Please design the anchor for the piston rod of a pneumatic slide. The cylinder moves and the rod stands still, so this piece takes the full thrust: up to 805 N along the rod, reversing at every stroke.

Take the front face of the base plate as datum. The rod's axis runs parallel to it, 24.5 mm above. The rod ends in an M10 x 1.25 stud, which is screwed in or out to set the slide's end position and then locked with a nut. The base offers two M8 screws from below, 26 mm apart, on a line square to the rod; they reach 13.5 mm into the bracket.

Guide blocks pass on both sides, 54 mm apart, and the carriage passes 38 mm above the base. The place is dry but dusty. 300 a year.

The thrust acts 24.5 mm above the foot: 805 N x 24.5 mm = 19.7 N m, trying to tip the block over its edge. With 20 mm of thickness the screws stand 10 mm from that edge, so they share about 2 kN, which is easy for two M8.

The same 20 mm gives the M10 stud a thread two diameters long. It is set, locked and loosened again over the years, so I use mild steel, not aluminium. Even if I count only the 28 mm of foot left beside the screw holes, bending gives about 11 MPa.

The block is 44 mm wide, leaving 5 mm to each guide block, and 36 mm high, leaving 2 mm under the carriage. The upper corners are rounded to 8 mm. It is milled from solid, with two M8 threads 16 mm deep in the foot, and zinc plated against rust.

The part in build123d (millimetres):

```python
"""Rod bracket. The origin is on the rod's axis; the foot is at x = ROD_H, so up from the base is -X."""

from build123d import *

PITCH = {3: 0.5, 4: 0.7, 5: 0.8, 6: 1, 8: 1.25, 10: 1.25}
EDGE = 0.8
PLATE_T, PLATE_W = 20, 130
CARRIAGE_Y = PLATE_W / 2
FRAME_THREAD = 16
BLOCK_H = 40
BASE_Y = CARRIAGE_Y + PLATE_T + BLOCK_H
CYL_Y = 100.5
ANCHOR_W = 44
ANCHOR_H = 36
ANCHOR_CORNER = 8
ANCHOR_SCREWS = (-13, 13)
ROD_H = BASE_Y - CYL_Y
DOWN = (Align.CENTER, Align.CENTER, Align.MAX)


def tap_drill(size, depth):
    """Diameter and depth of the drilled hole under a blind thread."""
    return round(size - PITCH[size], 1), depth + 2 * PITCH[size]


def tapped_hole(size, depth):
    core, deep = tap_drill(size, depth)
    Cylinder(size / 2, depth, align=DOWN, mode=Mode.SUBTRACT)
    Cylinder(core / 2, deep, align=DOWN, mode=Mode.SUBTRACT)


def rims(part):
    """The edges of the lowest and the highest face."""
    faces = part.faces().filter_by(Plane.XY).sort_by(Axis.Z)
    return faces[0].edges() + faces[-1].edges()


def rod_bracket_outline():
    with BuildSketch() as outline:
        with Locations((ROD_H, 0)):
            Rectangle(ANCHOR_H, ANCHOR_W, align=(Align.MAX, Align.CENTER))
        fillet(outline.vertices().group_by(Axis.X)[0], ANCHOR_CORNER)
    return outline.sketch


with BuildPart() as bracket:
    extrude(rod_bracket_outline(), -PLATE_T)
    chamfer(rims(bracket), EDGE)
    Hole(10 / 2)  # rod end M10 x 1.25
    with Locations([Location((ROD_H, y, -PLATE_T / 2), (0, 90, 0)) for y in ANCHOR_SCREWS]):
        tapped_hole(8, FRAME_THREAD)

result = bracket.part
```
